- Each side of a plate shear has a guard frame at the rear. This is the frame's lower arm, which carries a light curtain's post well behind the machine.
- Datum: the housing's rear edge. The arm's axis runs level and straight back, 190 mm above the floor.
- Front end: on a steel foot plate whose rear face is 10 mm behind the datum.
- Rear end: against a 40 mm square steel post whose front face is 980 mm behind the datum.
- A sheet steel fence lies flat on the outer sides of post and arm, so these must be in one plane, 20 mm outside the arm's axis.
- The curtain's cable is tied along the arm.
- Load: the complete frame weighs about 35 kg. A second arm higher up shares it, but this one should be able to hold it alone.
- Indoors, scale dust. 120 a year.

Between foot plate and post there are 970 mm to bridge, and the fence needs a flat side to lie on. A square tube gives that side, and it resists bending sideways as well as downward.

I take 40 × 40 × 5 mm, the same outside size as the post, so both outer faces lie in one plane without packing. If this arm alone held the frame by its far end, it would see 35 × 9.81 × 970 / 6500 = 51 MPa, far below the 235 MPa at which S235 yields.

The tube is sawn square at both ends and welded to plate, post and fence. It has no holes: cable ties go round it. At 120 a year, a saw cut is all the work it needs before welding.

The part in CadQuery (millimetres):

```python
"""Lower barrier arm.

It is drawn upright: z = 0 is its front end, on the foot plate 10 mm behind the datum, and +z points to the rear.
"""

import cadquery as cq

HOUSING_REAR = 800
OVERHANG_Y = 950
BARRIER_Y = 1800
BARRIER_TUBE = 40
BARRIER_WALL = 5
BARRIER_PLATE_T = 10
BARRIER_ROOTS = ((HOUSING_REAR, 190), (OVERHANG_Y, 1590))


def tube(plane, width, height, wall, start, end):
    base = cq.Workplane(plane).workplane(offset=start)
    bore = (
        base.rect(width - 2 * wall, height - 2 * wall)
        .extrude(end - start)
        .edges("|Z")
        .fillet(wall / 2)
    )
    return (
        base.rect(width, height)
        .extrude(end - start)
        .edges("|Z")
        .fillet(1.5 * wall)
        .cut(bore)
    )


level = 0

arm = tube("XY", BARRIER_TUBE, BARRIER_TUBE, BARRIER_WALL, 0, BARRIER_Y - BARRIER_TUBE / 2 - BARRIER_ROOTS[level][0] - BARRIER_PLATE_T)

result = arm
```
